A small dome camera, 0.4 kg, sits on the outside of a robot's curved black acrylic panel. Its base is flat, so on the bare panel it would rock, and its screws would strain the acrylic. We need a part behind the panel that gives the camera four firm points to screw to.

Take the point where the camera's base touches the skin as the datum. The panel is 3 mm thick and curves away from there, with a radius of about 292 mm across and 480 upright. The camera's base is 103 x 92 mm, and takes M3 screws at 72 x 62 mm. The panel has a 10 mm hole at each of them and a 20 mm hole in the middle for the lead.

Behind the panel, a frame leaves 96 x 88 mm clear. Indoor use, with the bumps of door sills. The panel shows, so nothing may be visible round the camera. 100 a year.

The camera should stand on the backplate and not on the acrylic. At the screws the skin lies about 3.7 mm behind the camera's flat base, so four bosses reach out through the panel and end level, 0.5 mm in front of the datum. The camera sits on them and clears the acrylic by 0.6 mm, at the rim of the lead's hole. Bosses that ended level with the datum would leave only 0.1 mm there. A print scatters by about 0.3 mm, so the camera might then bear on the acrylic after all.

The plate is 88 x 80 and 4 thick, which fits the clear space. It follows the panel's inside and is glued there, which spreads the camera's weight over the acrylic. A part that is curved on both sides and has flat-topped bosses is easily printed in PA12, and 100 a year would not repay a tool.

The bosses are 9 across, with 0.5 mm round them in the panel's holes. They also locate the plate while the glue sets. Each takes an M3 insert, so the camera can be changed without wearing the plastic.

The centre hole is 24, larger than the panel's, so the lead does not catch on it. From the front the camera hides everything. From the side it does not: at its edge the flat base stands about 2.5 to 5.1 mm off the curved skin, and the bosses would show in this gap. So a ring of soft black foam, 3 wide and 6 thick, is stuck to the base along its edge before the camera is screwed on. It fills the gap all round, black on the black panel, and gives way easily, so the camera still sits on the bosses.

The model, in FreeCAD:

```python
"""Dome backplate. Its bosses reach through the panel to the camera's flat base.

The panel is part of the robot's egg-shaped body. The origin is on the egg's axis at floor level, with z up and the front toward -y.
The datum on the skin lies at (0, -292.5, 701); outward there is -y, rising by 6.2 degrees.
"""

import FreeCAD as App
import Part
from FreeCAD import Vector
from math import cos, radians, sin


def grid(pitches, at=(0, 0)):
    return [(at[0] + i * pitches[0] / 2, at[1] + j * pitches[1] / 2) for i in (-1, 1) for j in (-1, 1)]


WALL = 3
BOND = 0.1  # glue line
PAD = 4  # thickness of the plate
EGG_R, EGG_Z, EGG_START = 297, 585, -7  # greatest radius, its height, slope at the lower end
EGG_ARCS = [(1700, 3), (480, 32), (190, 70), (410, 84)]  # tangent arcs up to the crown: radius, slope at its end
DOME_Z = 701
DOME_SCREWS = (72, 62)
DOME_STAND = 0.5  # the bosses end this far in front of the datum, to keep the camera off the acrylic
DOME_BOSS_HOLE, DOME_CABLE_HOLE, BACKPLATE = 10, 20, (88, 80)
DOWN = Vector(0, 0, -1)


def cylinders(places, d, depth):
    """Cylinders down each place's -z, to the depth given."""
    return [Part.makeCylinder(d / 2, depth, Vector(0, 0, 0), DOWN).transformed(place.toMatrix()) for place in places]


def egg_row(slope, depth=0):
    """Radius and height of the egg at a depth under the skin, where its normal rises by that angle."""
    r, z, start = EGG_R, EGG_Z, 0
    for radius, end in EGG_ARCS:
        stop = min(slope, end)
        r += radius * (cos(radians(stop)) - cos(radians(start)))
        z += radius * (sin(radians(stop)) - sin(radians(start)))
        start = stop
    return r - depth * cos(radians(slope)), z - depth * sin(radians(slope))


def egg(depth=0):
    slopes = [EGG_START] + [end for _, end in EGG_ARCS]
    edges = []
    for a, b in zip(slopes, slopes[1:]):
        points = [Vector(0, *egg_row(slope, depth)) for slope in (a, (a + b) / 2, b)]
        edges.append(Part.Arc(*points).toShape())
    foot, crown = Vector(0, *egg_row(slopes[0], depth)), Vector(0, *egg_row(slopes[-1], depth))
    edges += Part.makePolygon([crown, Vector(0, 0, crown.z), Vector(0, 0, foot.z), foot]).Edges
    return Part.Face(Part.Wire(edges)).revolve(Vector(0, 0, 0), Vector(0, 0, 1), 360)


def on_egg(z):
    """The place on the skin at the front at a height, its z outward."""
    low, high = EGG_START, EGG_ARCS[-1][1]
    for _ in range(40):
        slope = (low + high) / 2
        radius, height = egg_row(slope)
        low, high = (slope, high) if height < z else (low, slope)
    return App.Placement(Vector(0, -radius, height), App.Rotation(Vector(1, 0, 0), 90 - slope))


def dome_place():
    return on_egg(DOME_Z)


def dome_screws():
    return [dome_place() * App.Placement(Vector(x, y, DOME_STAND), App.Rotation()) for x, y in grid(DOME_SCREWS)]


def rounded(width, height, corner, depth):
    block = Part.makeBox(width, height, depth, Vector(-width / 2, -height / 2, -depth))
    return block.makeFillet(corner, [e for e in block.Edges if e.BoundBox.ZLength > depth / 2])


plate = rounded(*BACKPLATE, 8, 20).transformed(dome_place().toMatrix())
plate = plate.common(egg(WALL + BOND))
plate = plate.cut(egg(WALL + BOND + PAD))
plate = plate.fuse(cylinders(dome_screws(), DOME_BOSS_HOLE - 1, 12)).removeSplitter()
plate = plate.cut(cylinders(dome_screws(), 4, 14))  # M3 inserts
plate = plate.cut(cylinders([dome_place()], DOME_CABLE_HOLE + 4, 14))

result = plate.removeSplitter()
Part.show(result)
```
